We need an insulating base for a ring choke that stands on a circuit board in a solar inverter. Its two windings carry opposite poles of a string, up to 1,100 V apart, and earthed tracks run across the board beneath it.

Measure from the ring's axis. The core is 36 mm outside, 23 in the bore and 15 high. Each winding covers 140° of it, centred on +x or −x, and reaches from radius 6 to radius 21.2; wound, the ring is 24 high. Eight wires of 2.5 mm go straight down into the board at (±8.6, ±17.6) and (±12.0, ±15.5). They must arrive in line with the board's 2.8 mm holes.

The base goes on from below after winding. Neighbouring parts leave a circle of 48 mm. The air around it reaches 75 °C, the copper is hotter, and the wires are soldered with the base in place. Two chokes per inverter, so 120,000 bases a year.

Two jobs meet here: keeping 1,100 V apart, and leading eight stiff wires into their holes.

Inside the bore the windings come within 2 × 6 × cos 70° = 4.1 mm of each other. A wall across the bore stands between them, as high as the wound ring. It is 1.3 thick at the top and 1.7 at the foot, which leaves about 1.2 to either winding. Its ends stop about 0.5 short of the core, so it slides in without scraping the core's coating.

The disc below is 47 across and 2 thick. It lies between the copper and the earthed tracks, and reaches 2.3 beyond the windings. Its eight holes are 2.7, so each wire has 0.1 all round and meets the board's hole in line.

Wall and holes all run along the axis. The mould therefore opens without slides; the wall has 0.5° of draft. The base should also go on in one push. At a sharp upper rim, a stiff wire that stands more than 0.1 out of place would land on the disc, so each hole has a 45° countersink on top, 3.5 wide and 0.4 deep. That catches a wire up to 0.5 out of place, and leaves 0.5 of disc between neighbouring mouths. Glass-filled PBT insulates, is flame-retardant in this grade, and melts only near 225 °C, so it stands the warm copper and brief soldering.

CAD program (build123d, mm):

```python
"""DC choke base."""

import math
from build123d import *

DRAFT = 1
SMALL_BLEND = 0.6
DC_CHOKE = (36, 23, 15)
CHOKE_BUILD = (3.2, 5.5, 4.5)
CHOKE_BASE = 2
CHOKE_GAP = 40
CHOKE_WIRE, CHOKE_STRANDS, CHOKE_LEAD_PITCH = 2.5, 2, 4  # 9.8 mm2 carry 32 A in still air
CHOKE_MOUTH = 3.5  # the holes' countersinks catch a wire up to 0.5 out of place
CHOKE_WALL = 1.3
CHOKE_WALL_PLAY = 0.6
UP = (Align.CENTER, Align.CENTER, Align.MIN)


def level(z):
    return Plane.XY.offset(z)


def choke_leads(core, windings, which=None):
    """Where the wires of a choke's windings come down through its base and the board."""
    radius, half = (core[0] + CHOKE_BUILD[0]) / 2, 180 / windings - CHOKE_GAP / 2 - 6
    turns = [math.radians(360 / windings * k + s * half) - s * strand * CHOKE_LEAD_PITCH / radius
             for k in which or range(windings) for s in (-1, 1) for strand in range(CHOKE_STRANDS)]
    return [(radius * math.cos(t), radius * math.sin(t)) for t in turns]


def choke_middle(core):
    return CHOKE_BASE + CHOKE_BUILD[2] + core[2] / 2


core = DC_CHOKE
windings = 2

reach, top = core[1] / 2 - CHOKE_WALL_PLAY, 2 * choke_middle(core) - CHOKE_BASE
with BuildPart() as base:
    with BuildSketch(level(top)) as walls:
        with PolarLocations(0, windings, 180 / windings):
            Rectangle(reach, CHOKE_WALL, align=(Align.MIN, Align.CENTER))
        fillet(walls.vertices(), SMALL_BLEND)
    extrude(amount=CHOKE_BASE - top, taper=-DRAFT / 2)
    Cylinder(core[0] / 2 + CHOKE_BUILD[0] + 2.3, CHOKE_BASE, align=UP)
    fillet(base.faces().filter_by(Plane.XY).sort_by(Axis.Z)[1].inner_wires()[0].edges(), SMALL_BLEND)
    with Locations(*[(*at, CHOKE_BASE) for at in choke_leads(core, windings)]):
        CounterSinkHole(CHOKE_WIRE / 2 + 0.1, CHOKE_MOUTH / 2, counter_sink_angle=90)

result = base.part
```
